Suction oil for a car's steering pump, about 10 L/min at up to 120 °C, has to turn a right angle between a hose tube and the aluminium housing, and 20,000 of these corner pieces are needed a year. The housing offers a plain 19 H7 socket, 14 mm deep, in a flat face; measured from that face, the tube's axis is 15 mm up and square to the socket's, and the tube is 19 mm outside with a 16 mm bore. The joint must stay tight against air and hold on a shaking engine, within 35 mm above the face and 30 mm across.

A press fit seals and holds without screws or a gasket. The spigot is 19.09 mm across and 13 mm long, with a tapered lead, and a 25 mm shoulder stops it on the face. Aluminium grows about 0.02 mm more than steel at 120 °C on this diameter, so the fit stays tight.

The body is turned from mild steel S235 bar, which takes copper brazing well. A 15 mm blind bore comes up from below and leaves a 3 mm lid at the top, 29.5 mm above the face. Oil moves through it at about 0.9 m/s.

The tube's socket is milled into the side, 19.1 mm wide, so that 0.05 mm all round draws in the copper. It ends 5 mm from the body's axis, which gives the tube up to 7.5 mm of seat. The body is zinc plated after brazing.

The part in CadQuery (millimetres):

```python
"""Elbow body. The spigot seals by its plain end and locks by a knurl under the shoulder, which is drawn plain."""

import cadquery as cq

SOCKET_D = 19
SOCKET_DEPTH = 14
ELBOW_D = 25
ELBOW_H = 29.5
TUBE_AT = 15
TUBE_D = 19
ELBOW_BORE = 15
ELBOW_DEPTH = 39.5
TUBE_START = 5
PRESS = 0.09
BRAZE_GAP = 0.1


def turned(points):
    """A round body about z, from (radius, height) points."""
    return cq.Workplane("XZ").polyline(points).close().revolve(360, (0, 0, 0), (0, 1, 0))


def drilled(d, depth):
    """The room that a 118 degree drill leaves along +z, to the depth of its tip."""
    return turned([(0, 0), (d / 2, 0), (d / 2, depth - 0.3 * d), (0, depth)])


ELBOW = [((SOCKET_D + PRESS) / 2 - 0.5, 1 - SOCKET_DEPTH), ((SOCKET_D + PRESS) / 2, 2.5 - SOCKET_DEPTH), ((SOCKET_D + PRESS) / 2, 0), (ELBOW_D / 2 - 0.5, 0), (ELBOW_D / 2, 0.5), (ELBOW_D / 2, ELBOW_H)]

tube = (
    cq.Workplane("YZ", origin=(TUBE_START, 0, TUBE_AT))
    .circle((TUBE_D + BRAZE_GAP) / 2)
    .extrude(ELBOW_D)
)

result = (
    turned([(0, ELBOW[0][1]), *ELBOW, (0, ELBOW_H)])
    .faces(">Z")
    .edges()
    .fillet(1.2)
    .cut(drilled(ELBOW_BORE, ELBOW_DEPTH).translate((0, 0, ELBOW[0][1])))
    .cut(tube)
)
```
